Between the crank axle and the rear axle of a toy robot we need a gear that passes the drive on without changing its speed or direction. Both neighbours are ABS gears with 20 teeth, module 1, 20 degree pressure angle, each 19.0 mm from this gear's axis. Measured along the axis from the robot's mid-plane, their teeth run from 0 to 2.4 mm. At 2.4 mm each has a disc of 12 mm radius, which this gear's teeth must not rub. This gear's axle and both neighbours' axles can each shift 0.2 mm either way along the axis. The gear is carried by two sleeves that push on from either side. Their end faces bear 2.4 mm from the mid-plane, and each has a hexagon socket 4.2 mm across flats and 5.7 mm deep. At stall 14.4 N mm arrives at the first gear. It runs dry at about 65 rpm. Yearly need: 200,000.

The centre distance settles the teeth: 2 × 19 − 20 = 18 at module 1.

- **Material:** acetal, injection moulded. It runs dry against the ABS neighbours better than ABS on ABS.
- **Strength:** stall puts 14.4 / 10 = 1.4 N on a tooth. Over 1.9 mm of engaged width, with a root 1.5 mm thick and a 2.15 mm lever, that is little over 4 MPa, or 5.5 MPa when two axles have shifted 0.4 mm apart and only 1.5 mm of the teeth engage.
- **Teeth:** they stop at 1.9 mm, 0.5 mm short of the neighbours' discs. On the other side they run on to −4 mm. A gap of 0.3 mm would be too little: two axles can shift 0.4 mm towards each other, and the teeth would then rub on a disc, 0.1 mm too far. With 0.5 mm they stay 0.1 mm clear.
- **Body:** a pocket 11.6 mm across leaves a web 1.4 mm thick, close to the rim's 2 mm, so these two cool alike. The hub's wall is 3 mm thick around its 2 mm core and cools last. The web sets too soon to feed it, so the gate is on the hub, and the moulder must hold the pressure until the hub has set. The gate is 1.5 mm across, half the wall's thickness, so that it stays open for that. It stands in a notch 2 mm wide in the hub's edge, 0.5 mm below the face on which a sleeve bears, so its stub doesn't lift the sleeve.
- **Carrying the sleeves:** a hub 8 mm across gives each sleeve its face at 2.4 mm. Hexagon keys 5.5 mm long stop short of the socket floors. They are 0.02 mm tight over their straight part only, so they push on by hand.

CAD program (build123d, mm):

```python
"""Idler gear."""

import math
from build123d import *

def polar(start, length, angle):
    return (start[0] + length * math.cos(math.radians(angle)), start[1] + length * math.sin(math.radians(angle)))


DRAFT = 0.7
TIGHT = 0.02
LEAD_IN = 0.4
GRIP = 2.8
BIG_HEX = 4.2
HEX_LENGTH = 5.5
COARSE = 1
IDLER_TEETH = 18
HUB_X = 2.4
IDLER_WEB = 1.4


def disc(d, *centres):
    with BuildSketch() as sketch:
        with Locations(*(centres or [(0, 0)])):
            Circle(d / 2)
    return sketch.sketch


def hexagon(flats, corner=0):
    with BuildSketch() as sketch:
        RegularPolygon(flats / 2, 6, major_radius=False)
        if corner:
            fillet(sketch.vertices(), corner)
    return sketch.sketch


def toothed(module, teeth, shift=0):
    """Involute teeth of 20 degrees, thinned by a tenth of the module and shortened on pinions; the first points along +x."""
    pitch, pressure = module * teeth / 2, math.radians(20)
    base, root = pitch * math.cos(pressure), pitch - module * (1.25 - shift)
    tip = pitch + module * (shift + (1 if teeth > 20 else 0.9))
    thick = module * (math.pi / 2 + 2 * shift * math.tan(pressure) - 0.1)
    involute = lambda a: math.tan(a) - a
    half = lambda r: math.degrees(thick / 2 / pitch + involute(pressure) - involute(math.acos(min(base / r, 1))))
    foot = max(base, root)
    radii = [foot, foot + 0.45 * (tip - foot), tip]
    flank = lambda r, way, turn=0: polar((0, 0), r, turn + way * half(r))
    with BuildLine() as tooth:
        for way in (-1, 1):
            ThreePointArc(*[flank(r, way) for r in radii])
            if root < foot:
                Line(flank(root, way), flank(foot, way))
        Line(flank(tip, -1), flank(tip, 1))
        Line(flank(root, 1), flank(root, -1, 360 / teeth))
    face = Face(Wire([edge.rotate(Axis.Z, 360 * k / teeth) for k in range(teeth) for edge in tooth.edges()]))
    return face if face.normal_at().Z > 0 else -face


def rise(sketch, z0, z1, draft=DRAFT, mode=Mode.ADD):
    """Extrudes a sketch from height z0 to z1; the draft narrows it on the way."""
    root = Plane((0, 0, z0), z_dir=(0, 0, z1 - z0))
    solids = extrude(sketch.moved(Location((0, 0, z0))), amount=abs(z1 - z0), dir=root.z_dir, mode=Mode.PRIVATE).solids()
    if draft:
        solids = [solid.draft([face for face in solid.faces() if abs(face.normal_at().Z) < 0.5], root, draft) for solid in solids]
    add(solids, mode=mode)


def pocket(sketch, mouth, floor, draft=DRAFT):
    rise(sketch, mouth, floor, draft, Mode.SUBTRACT)


def spigot(sketch, root, tip):
    """A peg of any section for a socket: drafted at its root, straight where it grips, tapered at its tip."""
    knee, neck = [tip - math.copysign(length, tip - root) for length in (GRIP, LEAD_IN)]
    rise(sketch, knee, root, -DRAFT)
    rise(sketch, knee, neck, 0)
    rise(sketch, neck, tip, 30)


def key(flats, root, tip):
    spigot(hexagon(flats + TIGHT), root, tip)


def wheel_hub(parting, d=8):
    """A hub with a hexagon for an axle sleeve on each side."""
    end = HUB_X + HEX_LENGTH
    for way in (-1, 1):
        if way * HUB_X != parting:
            rise(disc(d), parting, way * HUB_X)
        key(BIG_HEX, way * HUB_X, way * end)
    for way in (-1, 1):
        pocket(disc(2), way * end, parting, 0.5)


with BuildPart() as gear:
    rise(toothed(COARSE, IDLER_TEETH), -4, HUB_X - 0.5, 0)  # two axles can shift 0.4 towards each other
    pocket(disc(11.6), -4, 0.5)
    wheel_hub(IDLER_WEB)
    pocket(disc(2, (0, 3.6)), HUB_X, HUB_X - 0.5)  # the gate's notch, down to the web

result = gear.part
```
